Between a tachometer's iron core and its nine coils we need insulation that also shapes the coils, and keeps their wire away from the magnet turning inside. The coils are wound in place with 0.18 mm wire, 195 turns each, and give 40 V at full speed.

The core is 10 mm thick. Measured from its axis, the bore has a radius of 18.5, the slots run from 20 to 28 and the rim ends at 32. The nine teeth are 5 wide, and the slots open inward by 2 mm. The magnet's radius is 18. A circuit board lies 8 mm behind the core's end.

The space gets hot from the motor, about 100 °C. Each core is insulated from both ends, and there are 3,000 cores a year; one shape for both ends would be welcome.

Two identical mouldings, one pushed on from each end, cover the core. The pattern is the same after turning over, so one mould serves both. PBT with 30% glass moulds in thin walls and keeps its shape in this heat.

- A 1 mm flange lies on the core's end, and 1 mm sleeves line the slots. They reach 4.9 mm in, so the two halves all but meet in the middle of the 10 mm core.
- The sleeves stand 0.05 mm off the iron and taper by half a degree, to leave the mould and slip in easily.
- The flange is rounded over each tooth, so the fine wire doesn't bend over a sharp edge.
- A guard rises 3 mm above the flange on the inside and holds the coils back from the magnet. Its top is 4 mm above the core, clear of the board.
- Gaps of 2 mm in guard and sleeves keep the slot openings free for winding.

The model, in CadQuery:

```python
"""Tacho insulator. Lies on the stack's end at z = 0, with a tooth on +x; its sleeves reach down into the slots, and a guard keeps the coils from the rotor."""

import math
import cadquery as cq

DRAFT = 1
SHEET = 0.5
TACHO_SHEETS = 20
TACHO_STACK = SHEET * TACHO_SHEETS
TACHO_TEETH = 9
TACHO_TOOTH_W = 5
TACHO_MOUTH = 2
TACHO_SLOT_R = (20, 28)
INSULATOR_T, INSULATOR_PLAY, INSULATOR_R, INSULATOR_GUARD = 1, 0.05, (19.5, 30.5), 3  # one on each end of the stack; their sleeves meet in the slots


def tan(degrees):
    return math.tan(math.radians(degrees))


def ring(points):
    """A closed outline of (radius, height) points, turned about the z axis."""
    return cq.Workplane("XZ").polyline(points).close().revolve(360, (0, 0, 0), (0, 1, 0))


def across(half, r, length):
    """A bar along +x from radius r; half its outline is given, the other half mirrored."""
    outline = [(-y, z) for y, z in half] + half[::-1]
    return cq.Workplane("YZ").workplane(offset=r).polyline(outline).close().extrude(length)


def turned(body, angle):
    return body.rotate((0, 0, 0), (0, 0, 1), angle)


t, deep = INSULATOR_T, TACHO_STACK / 2 - 0.1
lean, tooth = deep * tan(DRAFT / 2), TACHO_TOOTH_W / 2 + INSULATOR_PLAY
inner, outer = TACHO_SLOT_R[0] + INSULATOR_PLAY, TACHO_SLOT_R[1] - INSULATOR_PLAY
tips = [(INSULATOR_R[0], 0), (inner, 0), (inner + lean, -deep), (inner + t - lean, -deep), (inner + t, 0), (inner + t - lean, t + INSULATOR_GUARD), (INSULATOR_R[0] + lean, t + INSULATOR_GUARD)]
yoke = [(INSULATOR_R[1], 0), (outer, 0), (outer - lean, -deep), (outer - t + lean, -deep), (outer - t, 0), (outer - t, t), (INSULATOR_R[1], t)]

saddle = across(
    [(tooth + t - lean, -deep), (tooth + t, 0), (tooth + t - 0.01, t)], inner + t / 4, outer - inner - t
).edges("|X and >Z").fillet(t - 0.05)
gap = across([(tooth + lean, -deep), (tooth, 0)], inner - t, outer - inner + 2 * t)
mouth = across(
    [(TACHO_MOUTH / 2 + lean, -deep), (TACHO_MOUTH / 2, 0), (TACHO_MOUTH / 2 + lean, deep)], INSULATOR_R[0] - t, 4 * t
)

insulator = ring(tips).union(ring(yoke))
for angle in range(0, 360, 360 // TACHO_TEETH):
    between = angle + 180 / TACHO_TEETH
    insulator = (
        insulator.union(turned(saddle, angle))
        .cut(turned(gap, angle))
        .cut(turned(mouth, between))
    )

result = insulator
```
